- Job: hold two cable hoses upright where they leave a robot's turning column, so they don't rub on the edge of its slot.
- Datum: the column's axis, x forward, y left.
- Hoses: a corrugated conduit, 36 mm outside over its ribs, at x −125, y +22, and a smooth 28 mm hose at x −125, y −22. Both end inside the guide, 2 mm above its seat; only their cables run on down through the slot.
- The hoses' cables end in plugs, too wide to pass a hose-sized hole beside the other cables. They are already through the slot when the guide goes on.
- Slot in the column: x −142.5 to −107.5, y ±42.
- Seat: a machined flat, x −161.5 to −110.5, y ±51.5, with M5 threads at x −152, y ±40.
- Load: hand-sized tugs from the hoses as the arm moves, two shifts a day.
- Environment: welding shop dust, some oil.
- Quantity: 1,000 a year.

Closed holes won't do, because the plugs are already through. The guide is therefore a fork, with two jaws open toward the column's axis, and it is pushed on from outside.

The conduit's jaw is 34 mm wide, 2 mm under its outside diameter, so it nips the ribs. The smooth hose's jaw is 26 mm wide, also 2 mm under its hose, so it nips this one too. A jaw of the hose's own 28 mm would guide it but not grip it: a tug could shift it toward the open mouth, or lift its end the 6 mm out of the plate. Both jaws run 13 mm past the hose centres, so their straight sides hold each hose at its widest.

Acetal is kind to hoses that rub on it, and oil doesn't harm it. The plate is 8 mm thick and 48 × 100 mm, which leaves 14 mm between the jaws and at least 11 mm outside them. Two 5.5 mm holes stand behind the jaws, over the threads.

It is a flat outline with through cuts, so it is milled from plate in one clamping and needs no mould.

The model, in CadQuery:

```python
"""Cable guide."""

import cadquery as cq

CLEAR = {5: 5.5}

CONDUIT_D, HOSE_D = 36, 28  # outside diameters of the corrugated conduit and of the smooth hose
GUIDE_X = -125
GUIDE_PITCH = 44
GUIDE_AT, GUIDE_SIZE, GUIDE_PLATE = (-136, 0), (48, 100, 6), 8
GUIDE_SCREWS = [(-152, -40), (-152, 40)]

GUIDES = [(GUIDE_X, GUIDE_PITCH / 2), (GUIDE_X, -GUIDE_PITCH / 2)]

width, height, radius = GUIDE_SIZE
part = (
    cq.Workplane("XY")
    .center(*GUIDE_AT)
    .rect(width, height)
    .extrude(GUIDE_PLATE)
    .edges("|Z")
    .fillet(radius)
)

for (x, y), d in zip(GUIDES, (CONDUIT_D - 2, HOSE_D - 2)):  # each jaw nips its hose by 2 mm
    jaw = cq.Workplane("XY").center(x + 8, y).slot2D(d + 16, d).extrude(GUIDE_PLATE)
    part = part.cut(jaw)

# screw holes
screw_holes = cq.Workplane("XY").pushPoints(GUIDE_SCREWS).circle(CLEAR[5] / 2).extrude(GUIDE_PLATE)
result = part.cut(screw_holes)
```
